We need the bracket that carries a motocross clutch lever and a one-finger hot-start lever. Datum: the levers' pivot axis and the clutch lever's middle plane.
- Bar: 22.2 mm, axis 30 mm behind the pivot, at 21° to x. A cap closes on it with two M6 bolts 30 mm apart, 7.5 kN each; at most 30 mm of bar.
- Clutch lever: eye 8 mm thick, swings 40°.
- Pivot bolt: 8.9 mm shank, then a 90° cone to M6; nut at 5 kN, which mustn't pinch the lever.
- Clutch cable: axis 27.5 mm ahead, at 6° to x, 300 N. Its adjuster has an M10 × 1.25 stem and a 15 mm barrel, 11 mm long, clicked by a leaf spring on an M3 screw.
- Hot-start cable: parallel, 21.5 mm higher, 6 mm housing end. Its lever's underside is at 17.5 mm; stop it at 18° against 100 N at 45 mm.
- Reach screw: M6, 10.5 mm ahead, at −4°.

Wires of 2 and 1.2 mm lay in sideways. A rubber boot buttons on. 20,000 a year, cheaply.

So many seats and axes in one piece, at 20,000 a year and cheaply, point to a pressure die casting in A380, with 1.5° of draft and the heavy tower cored from below and from the side. Bar seat, fork, holes and slits are machined.

The fork is 8.2 mm wide, which gives the eye 0.2 mm of play. The bolt's cone seats 2.5 mm down in the lower ear, so the nut clamps that ear alone. Between fork and bar seat I keep 3.9 mm: 7,500 / (3.9 × 24) = 80 MPa in plain pull, with bending on top. The bolt bosses blend in with 2.5 mm radii.

The adjuster's barrel runs in a 15.4 mm counterbore. A post 11.5 mm from the pivot stops the hot-start lever; it takes 100 × 45 / 11.5 = 390 N, so a web ties it to the tower. Slits of 2.5 and 1.6 mm let the wires in from the front, and a headed peg on the tower holds the boot.

The model, in build123d:

```python
"""Perch."""

from math import cos, radians, sin, tan
from build123d import *

CAST_DRAFT = 1.5
M3 = 3
M6 = 6
BAR_D = 22.2  # 7/8 inch handlebar
BAR_ANGLE, BAR_U, BAR_V = 21, 4, -30
CLAMP_W = 24
RING_R = 15
BOLT_Z = 15
BOSS_R = 5.8
BOSS_L = 10
BOSS_BLEND = 2.5
DECK_Z, EAR_R, PERCH_EDGE_R = 8, 9, 1.2
LEFT_X, RIGHT_X, FRONT_Y, TOWER_Z = 8.7, 22.5, 35, 26
RAMP = [(5.5, 19), (17, TOWER_Z)]  # y, z of the tower's two creases
FORK_W, FORK_U, FORK_V, FORK_R = 8.2, 12.5, -15, 3.1  # the fork's floor lies at FORK_U
NUT_Z, PILOT_Z, TAIL_HOLE = -12, -6.6, 6.2  # locknut's pad; the lower ear guides the bolt's shank down to a 90 degree seat
POST_AT, POST_ANGLE, POST_R, POST_Z = 11.5, 92, 2.3, 20  # ends the hot-start lever's stroke
WEB_W, WEB_Z, WEB_TO = 4.2, 16.7, (9.3, 9.3)  # ties that post to the tower
PEG_AT, PEG_R, PEG_H, NECK_R = (13.5, 27.5), 2.8, 3.3, 2.1  # the boot buttons over its head
CABLE_ANGLE, CABLE_Y, HOT_CABLE_Z = 6, 27.5, 21.5
NOSE_R, NOSE_X, GUIDE_D = 10, 42, 15.4  # its counterbore guides the adjuster's barrel
PAD_X, PAD_Z, CHANNEL_W, CHANNEL_Z = 26, 17.6, 7.6, 7.2  # seat and channel for the detent spring
SLIT_W, HOT_SLIT_W = 2.5, 1.6  # for wires of 2 and 1.2 mm
SEAT_D, SEAT_X, HOT_WIRE_D = 6.2, 19, 3  # for a 6 mm housing end
PIVOT_D = 9
STEM_D = 10
BARREL_FLATS = 14
BARREL_L = 11
BARREL_DRAFT = 1
RECESS_Z = 4.5
LEAF_T = 0.6
LEAF_BEND_R = 2.4
LEAF_FOOT = 3
LEAF_ARM = 14.4
LEAF_SLOPE = 5
REACH_ANGLE, REACH_Y, REACH_X, REACH_BOSS_R = -4, 10.5, 26.5, 5.5
BOOT_ROOM = 0.3
BAR_SIDE = Plane.YZ.rotated((0, 0, BAR_ANGLE))
CLAMP = Rot(0, 0, BAR_ANGLE) * Pos(BAR_U, BAR_V)
CABLE = Rot(0, 0, CABLE_ANGLE) * Pos(0, CABLE_Y)
REACH = Rot(0, 0, REACH_ANGLE) * Pos(0, REACH_Y)
ALONG_X, ALONG_Y = Rot(0, 90, 0), Rot(-90, 0, 0)
UP = (Align.CENTER, Align.CENTER, Align.MIN)
DRILL_POINT = tan(radians(31))
NECK_Z, NECK_W = TOWER_Z + BOOT_ROOM, HOT_SLIT_W
LEAF_DROP = LEAF_FOOT + LEAF_ARM * sin(radians(LEAF_SLOPE)) + LEAF_BEND_R + LEAF_T  # from its screw to where it bears
LEAF = CABLE * Pos(PAD_X, 0, BARREL_FLATS / 2 - RECESS_Z * tan(radians(BARREL_DRAFT)) + LEAF_DROP)


def polar(r, angle, run=0):
    """The point at that radius and angle, moved by run along the tangent."""
    a = radians(angle)
    return r * cos(a) - run * sin(a), r * sin(a) + run * cos(a)


def tangents(r, start, end):
    """The corner whose rounding is an arc about the origin, from one angle to the other."""
    return *polar(r, start, r * tan(radians(end - start) / 2)), r


def outline(*corners):
    """A face from its corners: (x, y) or (x, y, radius)."""
    with BuildSketch() as sketch:
        with BuildLine():
            FilletPolyline([c[:2] for c in corners], radius=[c[2] if len(c) > 2 else 0 for c in corners], close=True)
        make_face()
    return sketch.sketch


def turned(*corners):
    """A round body about z from its corners: (r, z) or (r, z, radius)."""
    with BuildPart() as body:
        with BuildSketch(Plane.XZ):
            add(outline(*corners))
        revolve(axis=Axis.Z)
    return body.part


def drilled(d, floor, mouth):
    """A blind hole along z that ends in the drill's point."""
    point = floor - d / 2 * DRILL_POINT * (1 if mouth > floor else -1)
    return turned((0, point), (d / 2, floor), (d / 2, mouth), (0, mouth))


def drafted(plan, height, angle):
    """The plan, raised with draft on all sides."""
    with BuildPart() as body:
        extrude(plan, height)
        draft(body.faces().filter_by(Plane.XY, reverse=True), Plane.XY, angle)
    return body.part


def slab(plan, height, angle, edge, within=None):
    """The drafted plan, cut down to what lies within another body, with its upper edges rounded."""
    with BuildPart() as body:
        add(drafted(plan, height, angle))
        if within:
            add(within, mode=Mode.INTERSECT)
        sides = body.faces().filter_by(lambda f: 0.01 < f.normal_at().Z < 0.07).edges()
        tops = body.faces().filter_by(lambda f: f.normal_at().Z > 0.07).edges()
        fillet([e for e in sides if e in tops], edge)
    return body.part


def nose(grown, end):
    """The perch's nose along the cable, as far as end; grown would thicken it, and is 0 here."""
    return CABLE * ALONG_X * turned((0, 13 - grown), (5.5 + grown, 13 - grown), (8 + grown, 15 - grown, 3), (NOSE_R + grown, 21, 5), (NOSE_R + grown, end), (0, end))


def channel():
    """What is cored out along the nose's top for the detent spring, with a window onto the barrel."""
    with BuildPart() as room:
        for x, z in ((PAD_X, CHANNEL_Z), (NOSE_X - BARREL_L, 3)):
            w = CHANNEL_W / 2 + (x - PAD_X) * tan(radians(CAST_DRAFT))
            with Locations(CABLE * Pos(x, 0) * ALONG_X):
                add(drafted(outline((-z, -w, 0.6), (-z, w, 0.6), (-HOT_CABLE_Z, w), (-HOT_CABLE_Z, -w)), NOSE_X + 1 - x, -CAST_DRAFT))
    return room.part


def perch_casting():
    inboard = BAR_U + CLAMP_W / 2
    deck = outline(polar(EAR_R, 203, 38), polar(inboard, BAR_ANGLE, BAR_V - 7), (*polar(inboard, BAR_ANGLE), 3), (12, 11.5, 2),
                   (*polar(EAR_R, 160, -14.5), 4), tangents(EAR_R, 160, 203))
    body = outline((LEFT_X, -20), (RIGHT_X, -20), (RIGHT_X, FRONT_Y, 3), (LEFT_X, FRONT_Y, 2.5))
    # The deck carries the ears and rises into the clamp's block
    with BuildPart() as rise:
        with BuildSketch(BAR_SIDE):
            add(outline((-40, -1), (20, -1), (20, DECK_Z), (-11, DECK_Z, 8), (-21, RING_R, 6), (-40, RING_R)))
        extrude(amount=50, both=True)
    # The tower's ramp twists down toward the clamp
    with BuildPart() as ramp:
        for x, foot in ((LEFT_X - 1, 2), (RIGHT_X + 1, -18)):
            with BuildSketch(Plane.YZ.offset(x)):
                add(outline((foot, -1), (40, -1), (40, TOWER_Z), (*RAMP[1], 6), (*RAMP[0], 3)))
        loft(ruled=True)
    # The bolt's boss flares into the block
    with BuildPart() as boss:
        with BuildSketch(Plane.XZ) as arch:
            with Locations((0, BOLT_Z)):
                Circle(BOSS_R)
            Polygon((-11, 9), (11, 9), (4.5, BOLT_Z + 1), (-4.5, BOLT_Z + 1), align=None)
            fillet(arch.vertices().filter_by_position(Axis.Y, 12, 18), 3)
        extrude(amount=-BOSS_L - 2)
        split(bisect_by=Plane((0, BOSS_L, BOLT_Z), z_dir=(0, -1, -0.1)))
        fillet(boss.faces().sort_by(Axis.Y)[-1].edges().sort_by(Axis.Z)[1:], 1.5)
    with BuildPart() as perch:
        add(slab(deck, RING_R + 1, CAST_DRAFT, PERCH_EDGE_R, rise.part))
        split(bisect_by=Plane(CLAMP * ALONG_Y))
        add(CLAMP * boss.part)
        fillet(perch.edges(Select.NEW), BOSS_BLEND)
        mirror(about=Plane.XY)
        add(slab(body, TOWER_Z + 1, CAST_DRAFT, PERCH_EDGE_R, ramp.part))
        add(slab(body, DECK_Z - 1, CAST_DRAFT, PERCH_EDGE_R).mirror(Plane.XY))
        # The nose, and over it the pad for the detent spring
        add(nose(0, NOSE_X))
        with BuildSketch(mode=Mode.PRIVATE) as pad:
            Rectangle(8, CHANNEL_W + 0.3)
        add(CABLE * Pos(PAD_X - 3, 0) * slab(pad.sketch, PAD_Z, CAST_DRAFT, 0.5))
        # Stop post with its web, reach screw's boss, the boot's peg and the locknut's pad
        with Locations(polar(POST_AT, POST_ANGLE)):
            add(turned((0, DECK_Z - 2), (POST_R + 0.6, DECK_Z - 2), (POST_R, POST_Z - 2.5), (POST_R - 0.05, POST_Z, 0.6), (0, POST_Z)))
        with BuildSketch(mode=Mode.PRIVATE) as web:
            SlotArc(Edge.make_line(polar(POST_AT, POST_ANGLE), WEB_TO), WEB_W)
        add(Pos(0, 0, DECK_Z - 1) * slab(web.sketch, WEB_Z - DECK_Z + 1, CAST_DRAFT, 0.8))
        with Locations(REACH * ALONG_X):
            add(turned((0, 18), (REACH_BOSS_R, 18), (REACH_BOSS_R, REACH_X), (0, REACH_X)))
        with Locations((*PEG_AT, TOWER_Z)):
            add(turned((0, 0), (PEG_R, 0), (PEG_R - 0.1, PEG_H, 0.8), (0, PEG_H)))
        add(turned((0, NUT_Z), (6.2, NUT_Z, 0.8), (6.5, -DECK_Z - 0.2, 0.8), (7.5, -DECK_Z), (0, -DECK_Z)))
        add([pocket(), niche(), channel()], mode=Mode.SUBTRACT)
    return perch.part


def pocket():
    """What is cored out of the tower from below."""
    with BuildPart() as roof:
        with BuildSketch(Plane.YZ):
            add(outline((-10, -1), (25, -1), (25, 28), (11, 28, 5), (-10, 7)))
        extrude(amount=30)
    plan = outline((16.3, -2.5, 1.6), (20, -2.5, 1.6), (20, 19.5, 2.2), (11.5, 19.5, 2.2), (11.5, 12, 6))
    return Pos(0, 0, -NOSE_R) * slab(plan, 30, CAST_DRAFT, 0.8, roof.part)


def niche():
    """What is cored out of the tower from the levers' side."""
    plan = outline((-7.5, 4, 2.5), (-18, 4, 2.5), (-18, -7.5, 2.5), (-7.5, -7.5, 2.5))
    return CABLE * Pos(5, 0) * ALONG_X * slab(plan, 12.5, 3, 1)


with BuildPart() as perch:
    add(perch_casting())
    # Handlebar seat and fork
    with Locations(CLAMP * ALONG_X):
        Cylinder(BAR_D / 2, CLAMP_W + 2, mode=Mode.SUBTRACT)
    with BuildSketch(BAR_SIDE.offset(FORK_U)):
        with Locations((FORK_V + 20, 0)):
            RectangleRounded(40, FORK_W, FORK_R)
    extrude(amount=-30, mode=Mode.SUBTRACT)
    # Pivot: both ears take the shank, and the lower one its cone
    cone_end = PILOT_Z - (PIVOT_D - TAIL_HOLE) / 2
    add(turned((0, DECK_Z), (PIVOT_D / 2, DECK_Z), (PIVOT_D / 2, PILOT_Z), (TAIL_HOLE / 2, cone_end), (TAIL_HOLE / 2, NUT_Z), (0, NUT_Z)), mode=Mode.SUBTRACT)
    # Threads for the clamp bolts, the reach screw, the adjuster and the detent's screw
    with Locations([CLAMP * Pos(0, 0, z) * ALONG_Y for z in (BOLT_Z, -BOLT_Z)]):
        Cylinder(M6 / 2, BOSS_L + 4, align=UP, mode=Mode.SUBTRACT)
    with Locations(REACH * Pos(5, 0) * ALONG_X):
        Cylinder(M6 / 2, REACH_X, align=UP, mode=Mode.SUBTRACT)
    with Locations(CABLE * ALONG_X):
        Cylinder(STEM_D / 2, NOSE_X, align=UP, mode=Mode.SUBTRACT)
    with Locations(LEAF * Rot(0, -90, 0)):
        Cylinder(M3 / 2, 10, align=UP, mode=Mode.SUBTRACT)
    # Guide for the adjuster's barrel, and the neck of the boot's peg
    with Locations(CABLE * Pos(NOSE_X - BARREL_L, 0) * ALONG_X):
        Cylinder(GUIDE_D / 2, BARREL_L, align=UP, mode=Mode.SUBTRACT)
    with BuildSketch(Plane.XY.offset(NECK_Z)):
        with Locations(PEG_AT):
            Circle(PEG_R + 1)
            Circle(NECK_R, mode=Mode.SUBTRACT)
    extrude(amount=NECK_W, mode=Mode.SUBTRACT)
    # Hot-start cable's seat
    with Locations(CABLE * Pos(0, 0, HOT_CABLE_Z) * ALONG_X):
        add(drilled(SEAT_D, SEAT_X, NOSE_X), mode=Mode.SUBTRACT)
        Cylinder(HOT_WIRE_D / 2, NOSE_X, align=UP, mode=Mode.SUBTRACT)
    # Slits through which the wires are laid in
    for z, width in ((0, SLIT_W), (HOT_CABLE_Z, HOT_SLIT_W)):
        with Locations(CABLE * Pos(0, 0, z)):
            Box(NOSE_X + 1, NOSE_R + 1, width, align=(Align.MIN, Align.MIN, Align.CENTER), mode=Mode.SUBTRACT)

result = perch.part
```
